A signal connector is screwed to the flat top of a motor's plastic cover, and the joint must keep out hosed water. Measure from the connector's centre.

The connector's underside has a recess for the seal, 20.8 x 15.8 and 0.8 deep; its rim comes down hard on the cover. Wires pass through an opening of 7.4 x 8.2 in the connector and a larger one of 9.6 x 12.6 in the cover. Two M2 screws, at 7.65 to either side on the long axis, run through the seal. Four threaded M2 holes for the plug's screws, at 7.65 along the long axis and 5.1 across it, also open into the recess; they lie outside the plug's own seal, so water can come down them. Under each, the cover has a blind hole of 2.8. Oil mist is possible, air up to 40 °C. 120,000 a year.

The rim stops the connector at a fixed height, so the sheet's thickness alone sets the squeeze: 1.0 mm in a 0.8 recess is a fifth, whatever the screws' torque. Common 1 mm sheet may be 0.2 thin, which would leave no squeeze at all, so the sheet must be ordered to 1.0 ± 0.1: that gives 11 to 27%.

A flat gasket suits this joint better than an O-ring, since the screws run through the sealed area and the rubber closes round them too. The outline is 20.2 x 15.2 with R2 corners, which leaves 0.3 all round for the rubber to spread into. The opening matches the connector's, 7.4 x 8.2, and the screw holes are 2.2.

The cover's larger opening leaves the narrowest land, (15.2 - 12.6) / 2 = 1.3 mm on the long sides; that is the place to watch in a water test. The gasket is left whole over the four corner holes, and so shuts them off; between each hole in the cover and the cover's opening, 7.65 - 1.4 - 4.8 = 1.45 mm of land remains.

NBR stands oil. A flat shape with three holes needs no mould, so it is cut from sheet with a steel-rule die.

The part in FreeCAD (millimetres):

```python
"""Encoder gasket."""

import FreeCAD as App
import Part
from FreeCAD import Vector

ENCODER_SCREWS = (15.3, 10.2)
ENCODER_BASE_SCREWS = ((-ENCODER_SCREWS[0] / 2, 0), (ENCODER_SCREWS[0] / 2, 0))
ENCODER_RING = (9.8, 10.6, 2)
GASKET = (20.2, 15.2, 2)
GASKET_T = 1
CLEARANCE = {2: 2.2, 2.5: 2.8, 3: 3.4}


def lead_room(centre_line):
    return centre_line[0] - 2.4, centre_line[1] - 2.4, 1.8


def rounded_box(length, width, radius):
    box = Part.makeBox(length, width, GASKET_T, Vector(-length / 2, -width / 2, 0))
    uprights = [e for e in box.Edges if abs(e.CenterOfMass.z - GASKET_T / 2) < 1e-6]
    return box.makeFillet(radius, uprights)


gasket = rounded_box(*GASKET)
gasket = gasket.cut(rounded_box(*lead_room(ENCODER_RING)))
for x, y in ENCODER_BASE_SCREWS:
    gasket = gasket.cut(Part.makeCylinder(CLEARANCE[2] / 2, GASKET_T, Vector(x, y, 0)))

result = gasket
Part.show(result)
```
